A busbar trunking housing has a side channel each side of its bars, open outwards, and at each end this recess must be walled off from the joint to IP55 and must carry a removable side cover. Taking the housing end, the centreline and mid-height as datums, the recess runs from the outer face of a welded-on steel earth plate at y = 18 to the flange edges at y = 61, between flange faces at z = ±67; the cover's sponge gasket seats at y = 61 and reaches 25 mm in from the end, and its M6 screws enter 14 mm from the end at z = ±34, each through a bare steel stop ring that bears on the seat and earths the steel cover. The only load is the pull of those screws, the cover comes off for service, each channel is painted after welding, and 1,600 recesses are closed a year.

Two jobs meet here: a wall across the recess and a firm seat for a cover. One U of 1.5 mm galvanised steel does both. It is laser cut, folded, spot welded to the earth plate and powder coated with the channel.

The back of the U is the wall, flush with the housing end. It is 43 wide, which fills the space from the earth plate at 18 to the gasket seat at 61. Both legs point into the housing and are 25 long. The inner one gives the welds their lap, and the outer one backs the gasket over its full reach.

The outer leg is 133.2 high, 0.4 short of each flange, so the bracket slides in and a bead of sealant can close the gap.

A sheet of 1.5 mm would hold only one and a half turns of M6 thread. The outer leg therefore has two 8.7 mm holes for clinch nuts, pressed in before welding while the open U still admits an anvil. Powder would clog their threads and insulate the cover from earth, so before coating the threads are plugged and a 22 mm disc round each hole is masked on the leg's outer face.

The model, in CadQuery:

```python
"""End bracket, drawn on the side where y is negative; x = 0 is the housing end."""

import cadquery as cq

SHEET, BEND_R = 1.5, 1.5
WIDTH = 130
HEIGHT = 140
END_X = 370
SEATED = 2.5
PLAY = 0.2
BRACKET_LEG = 25
END_SCREW_X = 356
SCREW_Z = 34
CLINCH_HOLE = 8.7
BAR_T = 6
EPOXY = 0.25
FILM = 0.25
LINER_T = 0.5
EARTH_T = 2
WRAP = EPOXY + FILM
STACK_PITCH = BAR_T + 2 * WRAP
STACK_Y = 2 * STACK_PITCH
WEB_Y = STACK_Y + LINER_T  # inner face of a web
FLANGE_Z = HEIGHT / 2 - SHEET  # outer face of a channel's flange
SEAT_Y = WIDTH / 2 - SHEET - SEATED  # faces that carry the side gaskets
BOTH = (1, -1)


web = WEB_Y + SHEET + EARTH_T
seat = SEAT_Y
t = SHEET
hole_x = END_SCREW_X - END_X
hole = CLINCH_HOLE
length = 2 * (FLANGE_Z - SHEET - 2 * PLAY)

section_plane = cq.Workplane("XY", origin=(-BRACKET_LEG, -(seat + web) / 2, 0))
inside = (
    section_plane
    .box(BRACKET_LEG - t, seat - web - 2 * t, length, centered=(False, True, True))
    .edges("|Z and >X")
    .fillet(t)
)
notches = (
    cq.Workplane("XY")
    .pushPoints([(0, -web, s * FLANGE_Z) for s in BOTH])
    .box(2 * BRACKET_LEG, 5 * t, 2 * (SHEET + BEND_R))
)

result = (
    section_plane
    .box(BRACKET_LEG, seat - web, length, centered=(False, True, True))
    .edges("|Z and >X")
    .fillet(2 * t)
    .cut(inside)
    .cut(notches)  # clears the weld along the earth plate's edges
    .copyWorkplane(cq.Workplane("XZ", origin=(0, -seat, 0)))
    .pushPoints([(hole_x, s * SCREW_Z) for s in BOTH])
    .hole(hole, t)
)
```
